This is the lowest plate of a quadcopter. Four 9 mm thick arms lie on it, and the load hangs from it. Datum: craft centre, x left, y aft, in mm.

- Arms: M4 screws at (±21.4, ±18) and (±56.7, ±47.6).
- Posts: M3 screws at (±55, ±63), (±26.5, -181) and (±25, 191).
- Transmitter: four M3 on a 30.5 square round (0, 146). Receiver, 15 x 24, taped at (23, 104).
- Two upright camera plates, 2.5 thick, centred on x = ±22.25. Their 7 mm long tabs at y = -146 and -100 must sit tight lengthwise.
- Reach from below to M3 button screws at (±23.5, ±66), heads 5.7, and for a key at (±46, ±35).
- Load: a 20 mm strap on each side near y = 0, together 190 N at full throttle.
- Light, and no screen to radio; the shop stocks no carbon laminate.
- 2,000 a year.

The plate has to join many neighbours, stay light and let radio through. Phenolic laminate does that, and routing cuts the outline and every opening from a 3 mm sheet without tooling.

The straps pass through two windows of 18 x 26 mm at x = ±40. Each leaves a 6 mm bar at the plate's edge. If half the load hangs on that bar, it sees 95 x 26 / 4 = 618 N mm on 6 x 3² / 6 = 9 mm³, or 69 MPa. That is under the laminate's 100 MPa or so, with a modest margin.

The camera slots are 6.96 mm long for 7 mm tabs, so they grip. Their ends are square, and the cutter's corner reliefs lie in the flanks, where they don't shorten the grip. Holes of 6.5 mm let the 5.7 mm screw heads through, and 4.2 mm holes admit the key. Five windows along the centre line save mass and leave the receiver its full seat.

CAD program (CadQuery, mm):

```python
"""Floor plate."""

import math
import cadquery as cq

ARM_ANGLE = 40  # from the cross axis
CORNERS = {"front left": (1, -1), "front right": (-1, -1), "rear right": (-1, 1), "rear left": (1, 1)}
M3_CLEAR = 3.2
M4_CLEAR = 4.2
FLOOR_T = 3
NOSE_POST, TAIL_POST = (26.5, -181), (25, 191)
OUTER_POST, INNER_POST = (55, 63), (23.5, 66)
NOSE = [(0, -179, 0), (10, -179, 30), (25, -188.5, 5), (32.5, -185, 5), (31.5, -153, 8), (41.5, -143, 6)]
FLOOR_EDGE = NOSE + [(42, -97, 20), (65, -75, 8), (66, -54, 12), (55, -22, 50), (55, 22, 50), (66, 54, 12), (65, 75, 8), (40, 97, 20),
                     (40, 164, 6), (30.5, 174, 8), (31, 197, 5), (19, 197, 5), (11, 189, 12), (0, 189, 0)]
FLOOR_WINDOWS = [(0, -120, 28, 52), (0, 148, 20, 34), (0, 105, 22, 36), (0, 53, 30, 54), (0, -55, 30, 58)]  # x, y, width, length
FLOOR_SIDE_WINDOWS = [(40, 0, 18, 26)]  # for the straps of the load
WINDOW_R = 3.5
DRIVER_HOLE_D = 6.5  # reaches the inner posts' screws through the floor
KEY_HOLE_D = 4.2  # lets a key through floor and arm to hold a stack screw
ARM_SCREWS = (28, 74)  # from the centre
CAMERA_GAP = 42
CHEEK_T = 2.5
CHEEK_FOOT_TABS = (-146, -100)
TAB_L = 7
TAB_PLAY, TAB_GRIP = 0.1, 0.04  # the slots are 0.1 wider than the camera plates are thick, and 0.04 shorter than their tabs
SLOT_RELIEF = 0.8
STACK = (46, 35)
VTX_Y = 146
VTX_SQUARE = 30.5


def both(point):
    return [(s * point[0], point[1]) for s in (1, -1)]


def four(point):
    return [(sx * point[0], sy * point[1]) for sx, sy in CORNERS.values()]


def turned(point, angle):
    x, y = point
    c, s = math.cos(math.radians(angle)), math.sin(math.radians(angle))
    return x * c - y * s, x * s + y * c


def rounded(corners):
    """A closed outline through corners (x, y, radius)."""
    arcs = []
    for before, (x, y, r), after in zip(corners[-1:] + corners[:-1], corners, corners[1:] + corners[:1]):
        p = cq.Vector(x, y)
        a, b = (cq.Vector(*before[:2]) - p).normalized(), (cq.Vector(*after[:2]) - p).normalized()
        half = math.acos(max(-1, min(1, a.dot(b)))) / 2
        run = r / math.tan(half)
        points = (p + a * run, p + (a + b).normalized() * (r / math.sin(half) - r), p + b * run)
        arcs.append([(v.x, v.y) for v in points])
    outline = cq.Workplane("XY").moveTo(*arcs[-1][-1])
    for start, middle, end in arcs:
        outline = outline.lineTo(*start).threePointArc(middle, end)
    return outline.close()


def mirrored(corners):
    return [(-x, y, r) for x, y, r in reversed(corners)]


def symmetric(half):
    """An outline from its left half, which starts and ends on the centre line."""
    return rounded(half[1:-1] + mirrored(half[1:-1]))


def tab_slot(length):
    """Its ends are square; the cutter's reliefs lie in the flanks."""
    x, y, r = (CHEEK_T + TAB_PLAY) / 2, length / 2, SLOT_RELIEF
    return (
        cq.Workplane("XY")
        .moveTo(-x, y)
        .lineTo(x, y)
        .threePointArc((x + r, y - r), (x, y - 2 * r))
        .lineTo(x, 2 * r - y)
        .threePointArc((x + r, r - y), (x, -y))
        .lineTo(-x, -y)
        .threePointArc((-x - r, r - y), (-x, 2 * r - y))
        .lineTo(-x, y - 2 * r)
        .threePointArc((-x - r, y - r), (-x, y))
        .close()
        .extrude(FLOOR_T)
    )


LONG_POSTS = both(NOSE_POST) + both(TAIL_POST)
ARM_SCREW_PLACES = [p for u in ARM_SCREWS for p in four(turned((u, 0), ARM_ANGLE))]
VTX_SCREW_PLACES = [(x, VTX_Y + y) for x, y in four((VTX_SQUARE / 2, VTX_SQUARE / 2))]

plate = symmetric(FLOOR_EDGE).extrude(FLOOR_T)

for x, y, width, length in FLOOR_WINDOWS + FLOOR_SIDE_WINDOWS:
    window = cq.Workplane("XY").box(width, length, FLOOR_T, centered=(True, True, False)).edges("|Z").fillet(WINDOW_R)
    for px, py in set(both((x, y))):
        plate = plate.cut(window.translate((px, py, 0)))

slot = tab_slot(TAB_L - TAB_GRIP)
for y in CHEEK_FOOT_TABS:
    for px, py in both(((CAMERA_GAP + CHEEK_T) / 2, y)):
        plate = plate.cut(slot.translate((px, py, 0)))

plate = (
    plate.faces(">Z")
    .workplane(origin=(0, 0, 0))
    .pushPoints(LONG_POSTS + four(OUTER_POST) + VTX_SCREW_PLACES)
    .hole(M3_CLEAR)
    .pushPoints(ARM_SCREW_PLACES)
    .hole(M4_CLEAR)
    .pushPoints(four(INNER_POST))
    .hole(DRIVER_HOLE_D)
    .pushPoints(four(STACK))
    .hole(KEY_HOLE_D)
)

result = plate
```
